The cast base of our robot is open underneath, and the main cable loop lies inside it. Close it from below, so that chips and coolant on the shop floor stay out. Water that condenses inside must still find its way out.

The datum is the base's axis and the floor it stands on.
- Recess: 529 mm diameter, with a flat seat 12 mm above the floor.
- Threads in the seat: twelve M5, 9 mm deep, evenly spaced on a 510 mm circle. Screw heads are 5 mm high.
- Seal: a ring of 1 mm rubber sheet, squeezed to 0.85 mm, open inside 494 mm.

Nothing may touch the floor. The plate carries at most a few kilograms of cable. It is taken off only for major repairs. 400 bases a year.

A flat disc is enough, laser-cut from 1.9 mm DC01 and powder-coated against the damp under the base. With 0.85 mm of rubber, the sheet and a 5 mm head, the screws end 4.25 mm above the floor.

The disc is 526 mm across, so it drops into the recess with 1.5 mm to spare all round, and the rubber gets a band 16 mm wide. Twelve 5.5 mm holes match the threads. That puts a screw every 132 mm, which is too far apart for thin sheet to press the rubber between them. On solid rubber of about 4 MPa, the strip of 1.9 mm sheet over the band spreads a screw's pull some 45 mm to each side, and midway, at 66 mm, the squeeze is gone. So both faces of the rubber must get a thin coat of elastic, coolant-proof sealant when the plate goes on. As it comes off only for major repairs, that is little trouble.

A single 5 mm hole in the middle lets condensed water out. It faces the floor, where splash cannot reach it directly, and under the cable's weight the middle is also where the sheet sags, so water runs there.

CAD program (CadQuery, mm):

```python
"""Floor plate. z = 0 is its face on the rubber, 11.15 mm above the floor, and z points down."""

import cadquery as cq

SHEET = 1.9
CLEARANCE = {3: 3.4, 4: 4.5, 5: 5.5, 6: 6.6, 8: 9, 10: 11, 12: 13.5, 16: 17.5}
FLOOR_COVER = 526
WEEP_HOLE = 5

result = (
    cq.Workplane("XY")
    .circle(FLOOR_COVER / 2)
    .extrude(SHEET)
    .faces(">Z")
    .workplane(origin=(0, 0, SHEET))
    .hole(WEEP_HOLE)
    .faces(">Z")
    .workplane(origin=(0, 0, SHEET))
    .polarArray((FLOOR_COVER - 16) / 2, 15, 360, 12)
    .hole(CLEARANCE[5])
)
```
